A window robot needs a plate that presses its wiping cloth on the glass around a suction chamber. Datum: robot centre on the glass, z outward, mm.

- Cloth back at z 6, on tape 14 wide and 1.5 thick: 110 long at (0, ±62), (±106, 0); 20 long at (±80, ±93), (±106, ±80).
- Chassis underside z 15.5; within |x| 88, |y| 48 its ribs reach down to z 6.5. Travel 1.5 each way.
- Chassis posts, 6 across, at (±86, ±76) end at z 16 on 9 mm washers, in 15 mm pockets; 9 mm springs act between z 19 and 31.
- Foam seal above: 226 x 135 outside, R28, 5 wide, 6.9 high when squeezed; 3.5 kPa suction inside.
- Drives fill |x| to 64.6, |y| 77.2 to 113.8.
- Rollers, 19.3 across, at (±112.3, ±112.3) move 2 inward.
- Screws pass at (±82, ±108), (±108, ±64), from 6.2 bores; 7.4 at (82, -108), (108, -64).
- Wet; 60,000 a year.

The plate must be light, flat and free to follow the glass. I mould it in ABS, parted at its flat underside.

Its outline is a cross 239 mm long each way with arms 197 mm wide, which leaves the rollers about 2 mm when they swing in. A 194 x 106 mm window opens the chamber to the glass, and two slots clear the drives.

The sheet is 2.6 mm thick. The tape lies in beds 1.5 mm deep, so the cloth rests flat on the plate between them. Ribs up to z 13.5 stiffen the window's rim and tie the spring cups together. Another ring stands just inside the foam and backs it against the suction.

Each post passes a 7 mm hole in a cup whose top seats the spring at z 19. The cup's roof meets the washer after 1.5 mm downward. Four skirts end at z 14, so they meet the chassis after 1.5 mm upward. Eight holes let the screws out without removing the plate.

The part in CadQuery (millimetres):

```python
"""Floating plate."""

from math import radians, tan
import cadquery as cq

DRAFT = 0.6  # degrees, on every moulded wall, boss and rib that has none of its own
RIB = 1.2
CORNERS = [(-1, -1), (1, -1), (1, 1), (-1, 1)]
TOWERS = [(sx * x, sy * y) for x, y in ((82, 108), (108, 64)) for sx, sy in CORNERS]  # shell screws
TOWER_BORE = 6.2
FLOOR_Z = 15.5
ANCHOR_TOWERS = [TOWERS[1], TOWERS[5]]
ANCHOR_TOWER_BORE = 7.4
PLAIN_TOWERS = [place for place in TOWERS if place not in ANCHOR_TOWERS]
CLOTH_T = 6
PLATE_T, PLATE_HALF, PLATE_END, PLATE_R, PLATE_LIP = 2.6, 119.5, 98.5, 4, 0.7
PLATE_TOP = CLOTH_T + PLATE_T
PLATE_TRAVEL = 1.5  # each way
SKIRT_AT, SKIRT_L, SKIRT_T = 115.8, 178, 1.5
WINDOW, WINDOW_R = (194, 106), 20  # the suction chamber
TRACK_SLOT_X, TRACK_SLOT_Y = 65.5, (75.5, 114.4)
PLATE_RIB_Y, PLATE_RIB_Z = 72.5, 13.5
SEAL = (226, 135)
SEAL_R = 28
SEAL_W = 5
TAPE_W, TAPE_T, STRIP_L, STRIP_X, STRIP_Y = 14, 1.5, 110, 106, 62  # low moulded hooks closed on knitted loops
TAB_L, TABS = 20, [(80, 93), (STRIP_X, 80)]  # the same tape at the cloth's lobes and corners
GUIDES = [(sx * 86, sy * 76) for sx, sy in CORNERS]
GUIDE_TIP_Z = 16
GUIDE_CUP = 10
GUIDE_WALL = 1.5
GUIDE_BORE = 7
GUIDE_CUP_TOP = GUIDE_TIP_Z + PLATE_TRAVEL + GUIDE_WALL


def lean(run, draft=DRAFT):
    """How far a drafted face moves sideways over that run."""
    return abs(run) * tan(radians(draft))


def pin(d, tip, root, draft=DRAFT):
    """A round boss or cored hole along z: d across at its tip, wider toward its root."""
    radii = (d / 2, d / 2 + lean(root - tip, draft))[:: 1 if tip < root else -1]
    return cq.Workplane(obj=cq.Solid.makeCone(*radii, abs(root - tip), cq.Vector(0, 0, min(tip, root))))


def bore(d, z0, z1):
    """A straight hole along z."""
    return cq.Workplane("XY", origin=(0, 0, z0)).circle(d / 2).extrude(z1 - z0)


def lead_in(d, z, way, size=0.3):
    """A chamfer on the mouth of a hole at z that opens up (1) or down (-1)."""
    return pin(d - 0.2, z - way * (size + 0.1), z, 45)


def block(length, width, radius, tip, root, draft=DRAFT):
    """A rib, wall or pocket along z with round corners: that size at its tip, wider toward its root."""
    grow = lean(root - tip, draft)
    foot = cq.Sketch().rect(length + 2 * grow, width + 2 * grow)
    if radius:
        foot = foot.vertices().fillet(radius + grow)
    plane = cq.Plane((0, 0, root), (1, 0, 0), (0, 0, tip - root))
    return cq.Workplane(plane).placeSketch(foot).extrude(abs(tip - root), taper=draft)


def copies(body, places):
    """The body at each of those places."""
    return cq.Workplane("XY").pushPoints(places).eachpoint(lambda loc: body.val().moved(loc))


def plate_plan(inset=0):
    length, width = 2 * (PLATE_HALF - inset), 2 * (PLATE_END - inset)
    return cq.Sketch().rect(length, width).rect(width, length).clean().vertices().fillet(PLATE_R)


STRIP_PLACES = [cq.Location((0, s * STRIP_Y, CLOTH_T)) for s in (-1, 1)] + [
    cq.Location((s * STRIP_X, 0, CLOTH_T), (0, 0, 1), 90) for s in (-1, 1)
]
TAB_PLACES = [cq.Location((sx * x, sy * y, CLOTH_T), (0, 0, 1), 90) for x, y in TABS for sx, sy in CORNERS]

plate = (
    cq.Workplane("XY", origin=(0, 0, CLOTH_T))
    .placeSketch(plate_plan())
    .extrude(PLATE_T + PLATE_LIP, taper=1)
)
plate = plate.cut(
    cq.Workplane("XY", origin=(0, 0, PLATE_TOP)).placeSketch(plate_plan(SKIRT_T)).extrude(PLATE_LIP)
)

skirt = block(SKIRT_T, SKIRT_L, 0, FLOOR_Z - PLATE_TRAVEL, PLATE_TOP)  # meets the chassis at the top of the travel
plate = plate.union(
    cq.Workplane("XY").polarArray(SKIRT_AT, 0, 360, 4).eachpoint(lambda loc: skirt.val().moved(loc))
)

# backs the seal against the suction
inset = SEAL_W + 0.1
plate = plate.union(
    block(SEAL[0] - 2 * inset, SEAL[1] - 2 * inset, SEAL_R - inset, PLATE_RIB_Z, PLATE_TOP)
)
inset += RIB
plate = plate.cut(
    block(SEAL[0] - 2 * inset, SEAL[1] - 2 * inset, SEAL_R - inset, PLATE_TOP, PLATE_RIB_Z)
)

plate = plate.union(
    block(WINDOW[0] + 2 * RIB, WINDOW[1] + 2 * RIB, WINDOW_R + RIB, PLATE_RIB_Z, PLATE_TOP)
)
rib = block(2 * GUIDES[2][0], RIB, 0, PLATE_RIB_Z, PLATE_TOP)  # from cup to cup
plate = plate.union(copies(rib, [(0, -PLATE_RIB_Y), (0, PLATE_RIB_Y)]))
plate = plate.cut(block(*WINDOW, WINDOW_R, CLOTH_T, FLOOR_Z))

track_slot = block(2 * TRACK_SLOT_X, TRACK_SLOT_Y[1] - TRACK_SLOT_Y[0], 1, CLOTH_T, FLOOR_Z)
plate = plate.cut(copies(track_slot, [(0, -sum(TRACK_SLOT_Y) / 2), (0, sum(TRACK_SLOT_Y) / 2)]))

# spring cups
plate = (
    plate.union(copies(pin(GUIDE_CUP + 2 * GUIDE_WALL + 0.2, GUIDE_CUP_TOP, PLATE_TOP), GUIDES))
    .cut(copies(pin(GUIDE_CUP, GUIDE_CUP_TOP - GUIDE_WALL, CLOTH_T), GUIDES))
    .cut(copies(bore(GUIDE_BORE, CLOTH_T, GUIDE_CUP_TOP), GUIDES))
    .cut(copies(lead_in(GUIDE_BORE, GUIDE_CUP_TOP, 1), GUIDES))
)

for places, d in ((PLAIN_TOWERS, TOWER_BORE), (ANCHOR_TOWERS, ANCHOR_TOWER_BORE)):  # the shell's screws come out through these
    plate = plate.cut(copies(bore(d + 0.4, CLOTH_T, PLATE_TOP), places))
for places, length in ((STRIP_PLACES, STRIP_L), (TAB_PLACES, TAB_L)):  # beds for the tape, so that the cloth lies flat on the plate
    plate = plate.cut(copies(block(length + 0.6, TAPE_W + 0.6, 1, TAPE_T, 0, 0), places))

result = plate
```
